A model aircraft has a split flap under the right inner wing. It leaves the factory without a drive, and some buyers add one later.

- It must stay shut in flight with no drive and no catch, lie flush with the flat underside, and be able to swing 40° down.
- The recess is 167 mm long across the span, with the hinge line swept forward 6.7° towards the tip.
- From the hinge line, the recess reaches 42.3 mm aft at the inner end and 39.7 mm at the outer end.
- Its roof is 8.3 mm above the underside at the front and 3.6 mm at the rear.
- The hinge is an adhesive film 162 x 12 x 0.1 mm, centred on the hinge line and 1.2 mm above the underside. The wing's edge stops 0.8 mm ahead of the line.
- 3,000 a year.

Having no catch leaves friction to hold the flap. I make it 168 mm long for a 167 mm recess, so each end is squeezed by 0.5 mm. Moulded foam gives that much, and the flap can still be pulled open.

The rest is a plain solid wedge, 8 mm high at the hinge and 3.3 mm at the rear. The roof slopes down over the 1.6 mm ahead of the flap's front edge, so the flap clears it by 0.1 mm there and by 0.4 mm at the rear. It clears the rear wall by 0.6 mm, so only the ends rub.

Its front face stands 0.8 mm behind the hinge line, which leaves 1.6 mm of free film to bend. That face can stay upright: as the flap swings down, its upper front edge moves away from the wing. A groove 1.2 mm deep along the front takes the film's rear half, so the film lies below the surface.

The model, in build123d:

```python
"""Right flap, in its place on the aircraft: x runs from the middle plane to the left tip, y from the nose aft, z up. The wing's underside is z = 70.
It is drawn as the left flap and mirrored."""

import math
from build123d import *

def slope(degrees):
    return math.tan(math.radians(degrees))


WING_Z = 70
WING_THICK = 0.117
WING_LE, LE_SWEEP, WING_TE, TE_SWEEP = 216.5, slope(4.3), 510, slope(-7.6)
TAPE_WIDE = 12
TAPE_GROOVE = 1.2
HINGE_GAP = 1.6  # where the tape bends: its faces stretch by 2.2% at 40 degrees
HINGE_Z = WING_Z + TAPE_GROOVE
FLAP_X, FLAP_LINE, FLAP_SWEEP, FLAP_SHORT = (78, 245), 449, slope(-6.7), 18  # the flap ends short of the trailing edge
FLAP_GRIP = 0.5  # longer than its recess at each end


def prism(plane, points, depth, draft=0, both=False, radius=0):
    """An outline on a plane, extruded."""
    with BuildPart() as body:
        with BuildSketch(plane) as outline:
            Polygon(*points, align=None)
            if radius:
                fillet(outline.vertices(), radius)
        extrude(amount=depth, taper=draft, both=both)
    return body.part


def upright(plan, z0, z1, draft=0, radius=0):
    return prism(Plane.XY.offset(z0), plan, z1 - z0, draft, radius=radius)


def handed(shape, side):
    return shape if side > 0 else shape.mirror(Plane.YZ)


def wing_row(x):
    front, back = WING_LE + LE_SWEEP * x, WING_TE + TE_SWEEP * x
    return x, front, back, WING_Z, WING_THICK * (back - front)


def tape_groove(span, line, sweep):
    half = TAPE_WIDE / 2 + 0.3
    return upright([(x, line + sweep * x - half) for x in span] + [(x, line + sweep * x + half) for x in reversed(span)], 60, HINGE_Z)


def flap_wedge(gap=0, bottom=WING_Z, longer=0):
    sections = []
    for x in (FLAP_X[0] - longer, FLAP_X[1] + longer):
        front, back = FLAP_LINE + FLAP_SWEEP * x + (-1 if gap else 1) * HINGE_GAP / 2, wing_row(x)[2] - FLAP_SHORT + 2 * gap
        sections.append(Wire.make_polygon([(x, front, bottom), (x, back, bottom), (x, back, WING_Z + 3.3 + gap), (x, front, WING_Z + 8 + gap)]))
    return Solid.make_loft(sections, ruled=True)


side = -1

with BuildPart() as surface:
    add(flap_wedge(longer=FLAP_GRIP))
    add(tape_groove((FLAP_X[0] - 5, FLAP_X[1] + 5), FLAP_LINE, FLAP_SWEEP), mode=Mode.SUBTRACT)

result = handed(surface.part, side)
```
